Design the mount for a 7.5 kW belt-drive motor at the back of an air-conditioning cabinet, between two horizontal 40 mm square steel tubes with 547.8 mm clear between them. The motor and its sheave weigh 59 kg; its feet have M10 holes 178 mm apart across and 216 mm up and down, they lie in the plane of the tubes' front faces, and the shaft is 132 mm in front of that plane and nominally 342.4 mm above the lower tube. Belts pull the shaft upwards, 26° towards the front, with about 1200 N, the motor must move 36 mm up and 45 mm down to fit and tension them, and once a panel closes the back, spanners reach only the motor's side.

The belts' forward pull bends the mount between the tubes, and their upward pull acts 132 mm off its face. Together that is about 520 × 548 / 4 + 1080 × 132 / 2 = 142 N m.

A flat 4 mm plate, 300 mm wide and cut by two slots, would see about 200 MPa. I fold its long edges back into 36 mm flanges, which brings the stress to about 50 MPa and still fits within the tubes' 40 mm depth. The sheave hangs beyond one edge, which may see some 120 MPa. The material is S235 steel, laser cut, folded on the brake and welded to both tubes.

Four upright slots, 11 mm wide and 104 mm long overall, give the 81 mm of travel. Their width holds the square neck of an M10 carriage bolt put in from behind, so each nut can be turned from the motor's side alone. The corners of that 10 mm neck would meet the round ends of a 92 mm slot 2.7 mm early, which would give only about 75.6 mm, 5.4 mm too little. In 104 mm the neck runs between straight sides for the whole 81 mm, with 1 mm to spare at each end.

CAD program (OpenSCAD, mm):

```openscad
// Motor base.

$fn = 96;

DEPTH = 889;
THIN = 1.2;
BASE_T = 4;
BEND_R = 3;  // least radius inside a fold; sheet thicker than this gets its own thickness, here 4
PANEL = 25.5;
FY = DEPTH / 2 - PANEL;
TUBE = 40;
BASE_H = 80;
PAD = [240, TUBE, 6];
BASE_TOP = PAD[2] + BASE_H;
FLOOR_Z = BASE_TOP + THIN;
LOW_RAIL = 655;
STRUT_L = LOW_RAIL - TUBE / 2 - FLOOR_Z;  // under and between the rear rails
SEAM_RAIL = LOW_RAIL + STRUT_L + TUBE;
FAN_Z = 1530;
CENTRES = 569;
MOTOR_H = 132;
MOTOR_UP = 36;
MOTOR_DOWN = 45;
MOTOR_SLOT = 11;
NECK_ROOM = 12;  // the bolt's 10 mm square neck, and 1 mm to spare at each end
MOTOR_HOLES = [for (x = [-89, -267], y = [-108, 108]) [x, y]];
MOTOR_Y = FY - TUBE - MOTOR_H;
MOTOR_Z = FAN_Z - sqrt(pow(CENTRES, 2) - pow(MOTOR_Y, 2));

eps = 0.01;

// Rectangle standing on y = 0, its two lower corners rounded
module trough(width, depth, radius) {
    hull() {
        for (side = [-1, 1])
            translate([side * (width / 2 - radius), radius])
                circle(r = radius);
        translate([-width / 2, radius])
            square([width, depth - radius]);
    }
}

// Folded channel along Z, its floor on y = 0 and open towards +Y.
module channel(width, depth, t, length) {
    radius = max(BEND_R, t);
    linear_extrude(height = length, center = true)
        difference() {
            trough(width, depth, radius + t);
            translate([0, t])
                trough(width - 2 * t, depth - t + eps, radius);
        }
}

// Motor slots, measured from the middle of the base
mid_x = (MOTOR_HOLES[0][0] + MOTOR_HOLES[2][0]) / 2;
slot_z = MOTOR_Z - (LOW_RAIL + SEAM_RAIL) / 2 + (MOTOR_UP - MOTOR_DOWN) / 2;

module slots() {
    travel = MOTOR_UP + MOTOR_DOWN + NECK_ROOM;
    for (p = MOTOR_HOLES)
        translate([p[0] - mid_x, -eps, p[1] + slot_z])
            hull()
                for (end = [-1, 1])
                    translate([0, 0, end * travel / 2])
                        rotate([-90, 0, 0])
                            cylinder(d = MOTOR_SLOT, h = BASE_T + 2 * eps);
}

difference() {
    channel(300, TUBE - 4, BASE_T, SEAM_RAIL - LOW_RAIL - TUBE);
    slots();
}
```
